A pod opener turns two latch keys by one sliding link. Design the lever that sits on each key; 800 a year, clean air, a little grease.

Datum: the key's axis and the face of its bearing block; mm. The key's end is 8 across and takes a 3 mm cross pin, 4 above the face. The bearing's inner ring, 10.6 outside, is flush with the block's face; the lever may touch that ring and nothing else of the block. The link passes 8 above the face.

A roller 8 across hangs from the link and moves on a straight line that passes 32.5 from the axis, 32.5 to each side of the nearest point. That must turn the key 90°. Normal torque is 1.7 N m. If this key jams, the link pushes with its whole 157 N, also at the end of its travel.

From 32.5 mm off the axis the roller moves out to 46 at either end, so the lever needs a slot. It is 8.06 mm wide for the 8 mm roller, with 1 mm of spare length at each end.

The jam sets the material. At 45° the roller presses with 157 / cos 45° = 222 N. If one 4 mm prong beside the slot carried that alone, it would see about 175 MPa. Stainless 303 stands it, and the closed tip shares the load.

The lever is 16 mm wide and 63 long. At 7 mm thick, with a boss of 0.4, it fits the 8 mm under the link. The boss is as wide as the inner ring, so the rest of the lever clears the block.

Slot, boss and 8 mm bore are milled in one set-up; the cross pin's seat is reamed in a jig. The finish is passivated, not painted.

CAD program (build123d, mm):

```python
"""Key lever. The key's axis is z. Drawn upside down: z = 0 is the boss's end, 0.1 clear of the bearing's ring, and -z points away from the block, to the link."""

import math
from build123d import *

PIN_GRIP = 0.02
LEAD_IN = 0.5
ROLLER_D = 8
SLOT_PLAY = 0.06
KEY_BEARING = (8, 10.6, 16, 5)  # F688: bore, inner ring, outside, width
LEVER_W = 16
LEVER_T = 7
LEVER_BOSS = 0.4
LEVER_PIN_D = 3
LATCH_STROKE = 65
YOKE = LATCH_STROKE / 2  # the roller's line passes this far from the key's axis
HANG = (Align.CENTER, Align.CENTER, Align.MAX)
TURNS = {"+X": (0, 90, 0), "-X": (0, -90, 0), "+Y": (-90, 0, 0), "-Y": (90, 0, 0), "+Z": (0, 0, 0), "-Z": (180, 0, 0)}


def at(way, level, point=(0, 0), turn=0):
    """A place on the face that looks that way and lies at that level; its z points out of the face."""
    xyz = list(point)
    xyz.insert("XYZ".index(way[1]), level)
    return Pos(*xyz) * Rot(*TURNS[way]) * Rot(0, 0, turn)


def disc(d, zs, mode=Mode.ADD):
    with Locations((0, 0, sum(zs) / 2)):
        Cylinder(d / 2, abs(zs[1] - zs[0]), mode=mode)


def drill(places, d, depth):
    with Locations(*places):
        Cylinder(d / 2, depth, align=HANG, mode=Mode.SUBTRACT)


def lead_in(places, d):
    with Locations(*places):
        Cone(d / 2, d / 2 + LEAD_IN, LEAD_IN, align=HANG, mode=Mode.SUBTRACT)


def ream(places, d, depth):
    drill(places, d, depth)
    lead_in(places, d)


near, far = YOKE - 1, YOKE * math.sqrt(2) + 1
with BuildPart() as lever:
    with BuildSketch(Plane.XY.offset(-LEVER_BOSS)):
        with Locations((0, far / 2)):
            SlotCenterToCenter(far, LEVER_W, rotation=90)
        with Locations((0, (near + far) / 2)):
            SlotCenterToCenter(far - near, ROLLER_D + SLOT_PLAY, rotation=90, mode=Mode.SUBTRACT)
    extrude(amount=-LEVER_T)
    disc(KEY_BEARING[1], (-LEVER_BOSS, 0))
    ream([at("+Z", 0)], KEY_BEARING[0], LEVER_BOSS + LEVER_T)
    drill([at("+X", LEVER_W / 2, (0, -LEVER_BOSS - LEVER_T / 2))], LEVER_PIN_D - PIN_GRIP, LEVER_W)

result = lever.part
```
